A life-size posable hand bends and tilts at the wrist on two crossed pins, 16 mm apart, and this piece joins them. Each pin is 6.11 mm thick. The bending pin lies across the hand, in a fork with a slot 5.7 mm wide and a floor 10.2 mm from the pin; the fork's cheeks belong to a 20 mm ball.

The tilt pin stands upright in a pocket of the wrist's end plate. The pocket is 9.4 mm high at the pin, and its floor and roof each close in by 1 degree toward the rear. It has a radius of 5.75 mm round the pin, and runs 8.85 mm back from its axis. Its rear walls are tangent to that radius and close in at 21.9 degrees to the centreline on each side. They must stop the tilt at 15 degrees each way. On a display stand, the hand hangs level with 2 N acting 80 mm beyond the bending pin, and must stay there. Yearly need: 5,000.

Two tight eyes at right angles do the work, and ABS holds their size. The mould opens along the bending pin, so the upright eye needs a core from the side. The front is a 5.5 mm slice of the 20 mm ball. Its eye has lead-ins of 0.8 mm and grips over 3.9 mm: 0.2 × 10 MPa × π × 6²/2 × 3.9 = 0.44 N m, with assumed pressure and friction, against 0.16 N m from the hand.

The upright eye is 11 mm across and 9 mm high, which leaves 0.2 mm above and below at the pin. Behind it a spur with flanks at 35 degrees reaches 8.6 mm from the pin and meets the pocket's walls at 15 degrees of tilt. The spur is 9 mm high too, and at its end the closing pocket leaves only 0.2 - 8.6 × tan 1° = 0.05 mm above and below, so the two heights together may stray by no more than 0.1 mm. The neck between the eyes is 5.5 mm wide and 8 mm high. Its stress is 2 × 90 / (5.5 × 8²/6) = 3 MPa. The ball is cut flat by 0.4 mm at its front to leave room for the gate's stub.

The model, in FreeCAD:

```python
"""Wrist link."""

from math import cos, radians, sin, sqrt, tan

import FreeCAD as App
import Part
from FreeCAD import Vector

LEAD_IN = 0.5
GATE_ROOM = 0.4
DRAFT = 1
FAR = 60  # reach of a cut that goes right through
WRIST_PIN = 6  # d: of its holes
BALL, SLICE = 20, 5.5
TENON_CORNER = 1
PIVOT, EYE, BOTTOM, TOP, NECK, REACH = 16, 5.5, -4.5, 4.5, 8, 8.6
SPUR_ANGLE, LINK_LEAD = 35, 0.8  # of a flank; the lead-in of the eye in a link's ball
BACKWARD = App.Rotation(Vector(0, 0, 1), 180)
ALONG_Y = App.Rotation(Vector(1, 0, 0), -90)


def polygon_face(points):
    return Part.Face(Part.makePolygon(points + points[:1]))


def spun(place, profile):
    """Revolves (radius, z) about the z of the place."""
    face = polygon_face([Vector(r, 0, z) for r, z in profile])
    solid = face.revolve(Vector(0, 0, 0), Vector(0, 0, 1), 360)
    return solid.transformed(place.toMatrix())


def eye(place, d, length, lead=LEAD_IN):
    """Right through, with a lead-in so long at each end."""
    r = d / 2
    return spun(place, [(0, -1), (r + LEAD_IN, -1), (r + LEAD_IN, 0), (r, lead), (r, length - lead), (r + LEAD_IN, length), (r + LEAD_IN, length + 1), (0, length + 1)])


def tenon(wide, high, end):
    bar = Part.makeBox(end, wide, high, Vector(0, -wide / 2, -high / 2))
    return bar.makeFillet(TENON_CORNER, [e for e in bar.Edges if e.BoundBox.XLength > end / 2])


def spurred_eye(place):
    """Its spur points along -x; its ends have draft both ways from the middle."""
    r, lean = EYE, radians(SPUR_ANGLE)
    fall = r * tan(radians(DRAFT))
    z = -2 * r

    # each flank leaves the eye at a tangent and stops at the reach
    flank = sqrt(REACH**2 - r**2)
    x0, y0 = -r * sin(lean), r * cos(lean)
    x1, y1 = x0 - flank * cos(lean), y0 - flank * sin(lean)
    outline = Part.Wire([
        Part.Arc(Vector(x0, -y0, z), Vector(r, 0, z), Vector(x0, y0, z)).toShape(),
        Part.LineSegment(Vector(x0, y0, z), Vector(x1, y1, z)).toShape(),
        Part.Arc(Vector(x1, y1, z), Vector(-REACH, 0, z), Vector(x1, -y1, z)).toShape(),
        Part.LineSegment(Vector(x1, -y1, z), Vector(x0, -y0, z)).toShape(),
    ])
    hub = Part.Face(outline).extrude(Vector(0, 0, 4 * r))

    ends = [(0, TOP), (-2 * r, TOP - 2 * fall), (-2 * r, BOTTOM + 2 * fall), (0, BOTTOM), (2 * r, BOTTOM + 2 * fall), (2 * r, TOP - 2 * fall)]
    drafted = polygon_face([Vector(-FAR, y, z) for y, z in ends]).extrude(Vector(2 * FAR, 0, 0))
    return hub.common(drafted).transformed(place.toMatrix())


def ball_slice():
    ball = Part.makeSphere(BALL / 2).rotated(Vector(0, 0, 0), Vector(1, 0, 0), 90)
    return ball.common(Part.makeBox(FAR, SLICE, FAR, Vector(GATE_ROOM - BALL / 2, -SLICE / 2, -FAR / 2)))


part = ball_slice().multiFuse([
    tenon(SLICE, NECK, PIVOT),
    spurred_eye(App.Placement(Vector(PIVOT, 0, 0), BACKWARD)),
]).removeSplitter()
part = part.cut(eye(App.Placement(Vector(0, -SLICE / 2, 0), ALONG_Y), WRIST_PIN, SLICE, LINK_LEAD))
part = part.cut(eye(App.Placement(Vector(PIVOT, 0, BOTTOM), App.Rotation()), WRIST_PIN, TOP - BOTTOM))

result = part
Part.show(result)
```
